Soft porous silencers stick out from two ejector blocks on top of a sack gripper. They need a cover that guards them from knocks and sends the exhaust backward, away from the sack.

Datum: the blocks' rear faces, with x running backward, y from the centre line and z from the flat roof. The blocks are 44 mm high. Eight silencers, 12 mm across, stand out 41 mm. The outermost reach y = ±48.3 and z = 33. Two M4 screws hold each block, at y = ±32, z = 5 and 33. Their 7 mm heads sit on washers 9 mm across and 0.8 thick, and end 4.8 mm behind the blocks. The roof ends in a half circle of 103.5 mm radius, whose edge lies at x = 77.5 on the centre line. Two blind M5 threads wait at x = 24, y = ±62.5, for M5 x 8 screws.

About 1,700 L/min leaves through the silencers and must not be throttled. The cover comes off whenever the ejectors are serviced, so it has to lift straight up past them. 100 a year, dusty surroundings.

A folded hat does this: a top, two sides, two feet and an end wall, from one laser-cut blank. 5052-H32 in 1.52 mm bends round a 1.6 mm inner radius without cracking, and is then anodised.

The hat is 108 mm wide and 40 high. That leaves about 4 mm beside the outermost silencers and 5.5 mm above them. It is 56 mm long and begins 1 mm behind the blocks, so the end wall stands about 14 mm beyond the silencers' tips and the air can turn.

The blocks' upper screws are a tighter fit, and set the height. Their washers reach z = 37.5 and end only 0.2 mm ahead of the top's edge, which the 0.25 mm of play in the cover's screw holes can use up. In a hat 39 mm high the underside would lie at 37.48, and the edge could land on the washers. At 40 mm it passes 1 mm above them, and 2 mm above the screws' heads.

Nine slots of 7 x 26 mm in the end wall open 15 cm². At 28 L/s the air leaves at 18 m/s, which costs only about 0.2 kPa before losses. The wall ends 1 mm above the roof, so it never holds the feet off their seats.

The feet spread to 138 mm and take one screw each. Their corners are cut off by 6 mm, because the roof curves away at the rear ones. A tip of each rear corner still overhangs the roof's edge by 0.7 mm, which does no harm. With two screws out, the cover lifts off.

CAD program (build123d, mm):

```python
"""Cover. Here x runs forward, and x = 0 is the open edge, 1 mm behind the blocks; z = 0 is the roof.

COVER_X and the x of COVER_SCREWS count from the gripper's middle, 76 mm ahead of the blocks' rear faces.
"""

import math
from build123d import *

CLEARANCE = {4: 4.5, 5: 5.5, 6: 6.6}
COVER_X, COVER_L, COVER_W, COVER_H, COVER_FEET_W, COVER_CORNER = -77, 56, 108, 40, 138, 6  # its top passes 1 mm above the blocks' washers
COVER_T, COVER_BEND_R = 1.52, 1.6
COVER_SCREWS = [(-100, -62.5), (-100, 62.5)]
BAFFLE_W, BAFFLE_GAP, BAFFLE_RELIEF = 97, 1, 5  # the end wall
SLOT_W, SLOT_L, SLOT_PITCH, SLOT_COUNT, SLOT_Z = 7, 26, 10, 9, 17

inner, outer, side = COVER_BEND_R, COVER_BEND_R + COVER_T, COVER_W / 2
with BuildPart() as cover:
    with BuildSketch(Plane.YZ) as hat:
        Polygon((0, COVER_H), (0, COVER_H - COVER_T), (side - COVER_T, COVER_H - COVER_T), (side - COVER_T, 0),
                (COVER_FEET_W / 2, 0), (COVER_FEET_W / 2, COVER_T), (side, COVER_T), (side, COVER_H), align=None)
        for corner, radius in (((side, COVER_H), outer), ((side - COVER_T, COVER_H - COVER_T), inner), ((side - COVER_T, 0), outer), ((side, COVER_T), inner)):
            fillet(hat.vertices().sort_by_distance(corner)[0], radius)
        mirror(about=Plane.YZ)
    extrude(amount=-COVER_L)
    chamfer(cover.edges().filter_by(Axis.Z).filter_by(lambda e: math.isclose(abs(e.center().Y), COVER_FEET_W / 2)), COVER_CORNER)
    with Locations((-COVER_L, 0, COVER_H)):
        Box(2 * BAFFLE_RELIEF, COVER_W - 2 * outer, 4 * COVER_T, mode=Mode.SUBTRACT)
    with BuildSketch(Plane.XZ.shift_origin((-COVER_L, 0, 0))) as baffle:
        Polygon((0, BAFFLE_GAP), (COVER_T, BAFFLE_GAP), (COVER_T, COVER_H - COVER_T), (BAFFLE_RELIEF, COVER_H - COVER_T),
                (BAFFLE_RELIEF, COVER_H), (0, COVER_H), align=None)
        for corner, radius in (((0, COVER_H), outer), ((COVER_T, COVER_H - COVER_T), inner)):
            fillet(baffle.vertices().sort_by_distance(corner)[0], radius)
    extrude(amount=BAFFLE_W / 2, both=True)
    with BuildSketch(Plane.YZ.offset(-COVER_L)):
        with Locations((0, SLOT_Z)), GridLocations(SLOT_PITCH, 0, SLOT_COUNT, 1):
            SlotOverall(SLOT_L, SLOT_W, rotation=90)
    extrude(amount=COVER_T, mode=Mode.SUBTRACT)
    with Locations(*[(x - COVER_X, y) for x, y in COVER_SCREWS]):
        Hole(CLEARANCE[5] / 2)

result = cover.part
```
